Please design the head that closes a single-acting lift cylinder and guides its 40 mm rod. Zero is the barrel's upper end.

The barrel is threaded M65 x 2 outside over its last 27 mm; its end face is flat from 56.6 to 62.4 mm diameter. The head must hold these bought parts: a guide bush 40 x 44 x 40, a rod seal 40 x 50 x 7, a wiper 40 x 50 x 7, and an O-ring 57 x 1.5 against the barrel's end.

At full stroke a stop tube, 42 inside and 52 outside, strikes it from within with up to 30.9 kN. The rod side only holds leak oil, and outside guides take the side loads. A steel wall stands 43 mm from the axis, and lugs on the rod's head come down to 108 mm above zero. The hall is dry but dusty. 200 a year.

Screwing the head over the barrel leaves the bore clear for the piston and puts the closing force into an outside thread. It is turned from C45, 78 mm in diameter, which keeps 4 mm to the wall. Thread, bush seat and seal groove are cut in one chucking, so the rod runs true to the barrel. Zinc plating protects it.

Going up from the barrel come the O-ring's recess, the bush, the rod seal and, at the open end, the wiper against dust. The recess is 1.15 mm deep and squeezes the 1.5 mm cord by 0.35 mm. Between the seats the bore clears the rod by 0.2 mm all round, so only the bush guides.

The skirt has 19 mm of thread and, above it, a 4 mm relief. At 30.9 kN the thread shears at about 16 MPa. Overall, 82 mm above the barrel leaves 26 mm to the lugs. Two 6.5 mm holes take a pin spanner.

CAD program (FreeCAD, mm):

```python
"""Gland."""

import math
import FreeCAD as App
import Part
from FreeCAD import Vector

RAM_D = 40
BARREL_D = 65
BARREL_THREAD = 27
O_RING_BORE, O_RING_CORD, O_RING_SEAT = 57, 1.5, 1.15
GLAND_D = 78
GLAND_H = 82
GLAND_RELIEF = 4
GLAND_BUSH_Z = 16
SEAL_H = 7
SEAL_GROOVE = 8
ROD_SEAL_Z = 61
Y = Vector(0, 1, 0)
SIDES = (-1, 1)


def tan(angle):
    return math.tan(math.radians(angle))


def turned(*profile):
    """Revolves a profile of (r, z) about the z axis."""
    points = [Vector(x, 0, z) for x, z in profile]
    face = Part.Face(Part.makePolygon(points + points[:1]))
    return face.revolve(Vector(0, 0, 0), Vector(0, 0, 1), 360)


def drill(d, at, along, depth):
    """A hole from at, depth long at its full diameter, ending in the drill's point."""
    # starts 1 mm outside the surface
    hole = Part.makeCylinder(d / 2, depth + 1, at - along, along)
    tip = Part.makeCone(d / 2, 0, d / 2 / tan(59), at + along * depth, along)
    return hole.fuse(tip)


r, land, seat, seal, thread = GLAND_D / 2, RAM_D / 2 + 0.2, RAM_D / 2 + 2, RAM_D / 2 + 5, BARREL_D / 2
low, bush_top, ring = 4 - BARREL_THREAD, GLAND_BUSH_Z + 40, O_RING_BORE / 2 + O_RING_CORD
gland = turned(
    (thread, low), (r - 1, low), (r, low + 1), (r, GLAND_H - 1), (r - 1, GLAND_H),
    (seal, GLAND_H), (seal, GLAND_H - SEAL_H), (land, GLAND_H - SEAL_H),  # wiper's seat
    (land, ROD_SEAL_Z + SEAL_GROOVE), (seal, ROD_SEAL_Z + SEAL_GROOVE),
    (seal, ROD_SEAL_Z), (land, ROD_SEAL_Z), (land, bush_top),  # seal's groove
    (seat, bush_top), (seat, GLAND_BUSH_Z), (seat + 0.5, GLAND_BUSH_Z - 1),
    (seat + 0.5, O_RING_SEAT), (ring, O_RING_SEAT), (ring, 0),
    (thread + 0.3, 0), (thread + 0.3, -GLAND_RELIEF), (thread, -GLAND_RELIEF))
for s in SIDES:  # for a pin spanner
    gland = gland.cut(drill(6.5, Vector(0, s * r, 30), Y * -s, 5))

result = gland
Part.show(result)
```
